- Purpose: the fixed axle on which a stair climber's tilting column hangs, and a tie between the two sides of the base.
- Datum: the machine's centreline.
- Side plates: inner faces at ±84 mm, each with a 12.5 mm hole on the axis.
- An M12 bolt comes through each plate from outside. It also carries a track roller and reaches 17.5 mm past the plate's inner face.
- Column feet: two 6 mm plates from ±68 to ±74 mm, with open seats of 10.3 mm radius. Keepers from ±62 to ±68 mm close the seats.
- The feet swing 46° by hand and must not wander sideways by more than about 1 mm.
- Load: up to 3 kN at each foot, in any direction, from passenger, column, gas spring and latch together.
- Damp indoor floors; 300 a year.

The seats call for a 20 mm journal. Each foot's 3 kN acts 13 mm from its side plate, or 19 mm where it pulls away from the seat's open side and the keeper takes it. The longer lever gives 57 N m and about 83 MPa in the waist, where the thread hollows it. Strength is no problem, so plain C45 bar is enough, turned and zinc-plated.

The ends are left at 28 mm. These collars give the side plates a broad face to clamp against and put 8 mm of steel round each M12 thread. They stop at ±74.5 mm, half a millimetre outside the feet, so they also locate the column sideways without washers.

The threads are 21 mm deep for the bolts' 17.5 mm. They run on into the waist, where 4 mm of wall remains.

Both ends are tapped first. The waist is then turned with the tailstock in support, so the long 20 mm section doesn't whip.

The model, in FreeCAD:

```python
"""Pivot shaft."""

import FreeCAD as App
import Part
from FreeCAD import Vector

PITCH = {3: 0.5, 4: 0.7, 5: 0.8, 6: 1, 8: 1.25, 10: 1.5, 12: 1.75, 16: 1.5}
LEAD_IN = 0.5
PLATE_X = 84
TIE_D = 20
PIVOT_COLLAR = 28
PIVOT_THREAD = (12, 21)
COLUMN_W = 136
FOOT_T = 6


def drilled(shape, z, diameter, depth):
    """A hole into the shaft from its end face at z."""
    return shape.cut(Part.makeCylinder(diameter / 2, depth, Vector(0, 0, z), Vector(0, 0, -z)))


def tapped(shape, z, size, depth):
    """A blind thread into the shaft from its end face at z, with the core drill's run-out under it."""
    shape = drilled(shape, z, size, depth)
    return drilled(shape, z, round(size - PITCH[size], 1), depth + 2 * PITCH[size])


def make_pivot_shaft():
    collar = COLUMN_W / 2 + FOOT_T + 0.5
    r = PIVOT_COLLAR / 2
    # Half the section, with the outer corners of both collars chamfered
    half_section = Part.makePolygon([
        Vector(0, 0, -PLATE_X),
        Vector(r - LEAD_IN, 0, -PLATE_X),
        Vector(r, 0, -PLATE_X + LEAD_IN),
        Vector(r, 0, -collar - LEAD_IN),
        Vector(r - LEAD_IN, 0, -collar),
        Vector(TIE_D / 2, 0, -collar),
        Vector(TIE_D / 2, 0, collar),
        Vector(r - LEAD_IN, 0, collar),
        Vector(r, 0, collar + LEAD_IN),
        Vector(r, 0, PLATE_X - LEAD_IN),
        Vector(r - LEAD_IN, 0, PLATE_X),
        Vector(0, 0, PLATE_X),
        Vector(0, 0, -PLATE_X),
    ])
    rod = Part.Face(half_section).revolve(Vector(0, 0, 0), Vector(0, 0, 1), 360)
    for z in (PLATE_X, -PLATE_X):
        rod = tapped(rod, z, *PIVOT_THREAD)
    return rod


result = make_pivot_shaft()
Part.show(result)
```
